A delivery robot's tower stands on four aluminium uprights of 20 × 40 mm profile, and one piece along each side must tie a front and a rear upright to the top plate of the base; that makes 600 a year. Measure from the plate's top at the uprights' outer faces, halfway along: the uprights' centres lie 236 mm fore and aft, with M5 slots 10 mm to each side of each centre; outboard of the faces, M8 tie bolts go down through the piece and the plate 20 mm out and 86 fore and aft, with their heads on the piece, and M5 bolts rise through the plate 24 out and 236 fore and aft, with their nuts on the piece. A plastic deck rests on the piece 20 mm up, and only from 216 mm outward may anything rise higher, up to 15 mm from the uprights' faces. A push at the tower's top loads each upright's foot with 12 N m fore and aft, or 140 N up or down.

The piece has to lie flat on the plate and stand against the uprights, so it is an angle, folded from 3.04 mm S235 and zinc plated. It runs 512 mm, from the outer edge of one upright to that of the other.

The flange is 40 mm wide and takes the tie bolts and the M5 bolts. Its outer edge turns up by 17 mm, which stiffens it and stays 3 mm below the deck. The upright web is 20 mm high along the middle, and the deck rests on it.

At each end the web rises to a horn 100 mm high and 40 wide, the upright's full depth. Two M5 screws hold it, one in each slot, 30 and 85 mm up. They are 58.5 mm apart, so 12 N m puts 205 N on each. The horn bends in its own plane, where it is strong: under 20 MPa at the lower screw hole.

The model, in build123d:

```python
"""Deck beam."""

from build123d import *

PLATE = 3.04
WALL = 3  # ABS shells as formed, and ABS sheet
CLEAR = {3: 3.4, 4: 4.5, 5: 5.5, 6: 6.6, 8: 9, 10: 11}  # clearance holes
CARRIER_X = 128
POST_Y = 86
POST_SCREW = 8
STANDOFF_DECK = 23
PROFILE_W = 20
PROFILE_L = 40
UPRIGHT_X = 98
SIDE_X = UPRIGHT_X + PROFILE_W / 2
BEAM_FLANGE, BEAM_WEB, BEAM_LIP, BEAM_HORN, BEAM_ROWS, BEAM_BOLT_X = 40, STANDOFF_DECK - WALL, 17, 100, (30, 85), 132  # the deck lies on the webs
END_Y = 265  # outer faces of columns and deck
BAND = 52  # thickness of the arch
SEAM_Y = END_Y - BAND  # the shells meet here
UPRIGHT_Y = SEAM_Y + WALL + PROFILE_L / 2
SIDES = (-1, 1)


def both_sides(half):
    """The corners of a right half, followed by their mirror images."""
    return half + [(-c[0], *c[1:]) for c in reversed(half)]


def rounded_outline(corners):
    """A face through corners (u, v) or (u, v, radius)."""
    with BuildSketch() as outline:
        Polygon(*[c[:2] for c in corners], align=None)
        for u, v, radius in (c for c in corners if len(c) > 2 and c[2]):
            fillet(outline.vertices().sort_by_distance((u, v, 0))[0], radius)
    face = outline.sketch.face()
    return face if face.normal_at().Z > 0 else -face


def bent_section(corners, t):
    """The section of a bent strip. The corners (u, v, inner radius if not t) lie on one face, the metal to their left."""
    points = [Vector(*c[:2]) for c in corners]
    ways = [(b - a).normalized() for a, b in zip(points, points[1:])]
    near, far = [], []
    for corner, point, before, after in zip(corners, points, ways[:1] + ways, ways + ways[-1:]):
        radius, turn = corner[2] if len(corner) > 2 else t, before.cross(after).Z
        other = point + Vector(0, 0, 1).cross(before + after) * t / (1 + before.dot(after))
        bent = abs(turn) > 1e-6
        near.append((point.X, point.Y, bent and radius + t * (turn > 0)))
        far.append((other.X, other.Y, bent and radius + t * (turn < 0)))
    return rounded_outline(near + far[::-1])


end_y, horn_y = UPRIGHT_Y + PROFILE_L / 2, UPRIGHT_Y - PROFILE_L / 2
with BuildPart() as beam:
    with BuildSketch(Plane.XZ):
        add(bent_section([(0, BEAM_HORN), (0, 0), (BEAM_FLANGE, 0), (BEAM_FLANGE, BEAM_LIP)], PLATE))
    extrude(amount=end_y, both=True)
    with BuildSketch(Plane.YZ):
        add(rounded_outline(both_sides([(horn_y, BEAM_WEB, 3), (horn_y, 2 * BEAM_HORN)])))
        with Locations(*[(side * (UPRIGHT_Y + s * PROFILE_W / 2), z) for side in SIDES for s, z in zip(SIDES, BEAM_ROWS)]):
            Circle(CLEAR[5] / 2)
    extrude(amount=PLATE, mode=Mode.SUBTRACT)
    fillet([e for e in beam.edges().filter_by(Axis.X) if round(e.center().Z, 2) in (BEAM_HORN, BEAM_LIP)], 4)
    for x, y, screw in ((CARRIER_X, POST_Y, POST_SCREW), (BEAM_BOLT_X, UPRIGHT_Y, 5)):
        with Locations(*[(x - SIDE_X, side * y) for side in SIDES]):
            Hole(CLEAR[screw] / 2)

result = beam.part
```
